A lithium-polymer pouch cell, 20 mm wide and 10 mm high at its ends, lies in a plastic pocket 20.6 mm wide with 1.5 mm left at each end, and something must keep it from knocking against the end walls when a child drops the toy. From the middle of the cell's end face, three 1 mm wires side by side, 5 mm across in all, come out and turn upward; there, a channel 8 mm wide, central, interrupts the pocket's wall. One piece goes on each end, so 40,000 are needed a year, and they must stay on the cell while it is lifted in.

A pouch has no hard case, so its ends need something soft that fills the gap. Self-adhesive foam, die-cut from 2 mm sheet, is squeezed to the 1.5 mm that is free, and sticks to the cell before it goes in.

The outline is 19 x 9 mm, half a millimetre inside the cell's sides, top and bottom, so the foam doesn't catch on the pocket's walls.

A notch 7 mm wide, open at the top, lets the 5 mm of wires out and up. The strip left below it is 3.3 mm high and ties the two legs together, so the piece is handled as one. Each leg is 6 mm wide, and 5.5 mm of that bears on solid wall beside the 8 mm channel.

The end without wires doesn't need the notch, but the same cut serves both ends, and nobody can mix them up. Corners are rounded 1 mm.

CAD program (CadQuery, mm):

```python
"""Cell buffer. Foam on either end of the cell"""

import cadquery as cq

BUFFER_W = 19
BUFFER_H = 9
BUFFER_T = 2
BUFFER_NOTCH_W = 7
BUFFER_WEB = 3.3
BOARD_CORNER = 2


def buffer_outline():
    """A U: the cell's lead passes through its notch."""
    half = [(BUFFER_W / 2, -BUFFER_H / 2), (BUFFER_W / 2, BUFFER_H / 2), (BUFFER_NOTCH_W / 2, BUFFER_H / 2), (BUFFER_NOTCH_W / 2, BUFFER_WEB - BUFFER_H / 2)]
    return half + [(-x, y) for x, y in half[::-1]]


result = (
    cq.Workplane("XY")
    .polyline(buffer_outline())
    .close()
    .extrude(BUFFER_T)
    .edges("|Z")
    .fillet(BOARD_CORNER / 2)
)
```
